This part closes the rear of a keypad console, 232 wide and 148 high, and the whole 2 kg console hangs from it. From the middle of the lower edge, with x to the right as seen from the keys, M3 threads wait in the case at x ±70, 8 and 140 up, and in the two end pieces at x ±112, 25 and 123 up. A support bracket is screwed on from outside with M4 at x ±14, 28 and 56 up, where no nut can be held inside. Three M12 cable glands enter at x -40, -64 and -87, all 36.25 up, in line with the sockets on the circuit board. Keys are pressed with about 10 N. The console stands indoors, and 200 are wanted a year.

A flat sheet does all of this, so I cut it from 5052 aluminium 1.52 thick and leave it bare. It measures 231 × 146. That keeps it 0.5 to 1 mm inside the console's outline on every side, so no sheet edge stands out, and the corners are rounded by 2.

Eight M3 screws in 3.4 holes tie it to the case and to both ends, and so spread the console's weight round the rim. For the bracket there are four 5.4 holes with M4 clinch nuts pressed in from inside, since 1.52 of aluminium is too thin to tap and the nuts can't be reached later. Even a 10 N push at the top edge, which tips the console about the upper pair, would pull the lower pair with only 10 × (148 − 56)/28 = 33 N.

The glands have plain 12.2 holes and are held by their own nuts. Every hole is cut with the outline, in one operation.

The model, in OpenSCAD:

```openscad
// Console back. Its outer face lies on z = 0; the clinch nuts are pressed in from the other face, which looks into the console.

$fn = 96;
eps = 0.01;

GAUGE_16 = 1.52;
FLAT_8 = 7.94;
CLEAR_3 = 3.4;
CLINCH_4 = 5.4;  // hole
GLAND_D = 12;
CONSOLE_W = 232;
CONSOLE_H = 148;
CONSOLE_T = GAUGE_16;
CONSOLE_END = FLAT_8;
BACK_SCREWS = grid([-70, 70], [8, CONSOLE_H - 8]);
END_SCREWS = grid(span(CONSOLE_W - CONSOLE_END), [25, CONSOLE_H - 25]);
TILT_SCREWS = grid([-14, 14], [28, 56]);
CONSOLE_GLANDS = grid([-40, -64, -87], [36.25]);  // in line with the board's sockets, whose pins lie between two rows of keys

function span(size, middle = 0) = [middle - size / 2, middle + size / 2];

function grid(xs, ys) = [for (y = ys, x = xs) [x, y]];

module drill(d, z0, z1, spots) {
    for (at = spots)
        translate([at[0], at[1], z0 - eps])
            cylinder(d = d, h = z1 - z0 + 2 * eps);
}

module oblong(xs, ys, radius) {
    offset(r = radius)
        offset(delta = -radius)
            translate([xs[0], ys[0]])
                square([xs[1] - xs[0], ys[1] - ys[0]]);
}

module console_back() {
    difference() {
        linear_extrude(CONSOLE_T)
            oblong(span(CONSOLE_W - 1), [1, CONSOLE_H - 1], 2);
        drill(CLEAR_3, 0, CONSOLE_T, concat(BACK_SCREWS, END_SCREWS));
        drill(CLINCH_4, 0, CONSOLE_T, TILT_SCREWS);
        drill(GLAND_D + 0.2, 0, CONSOLE_T, CONSOLE_GLANDS);
    }
}

console_back();
```
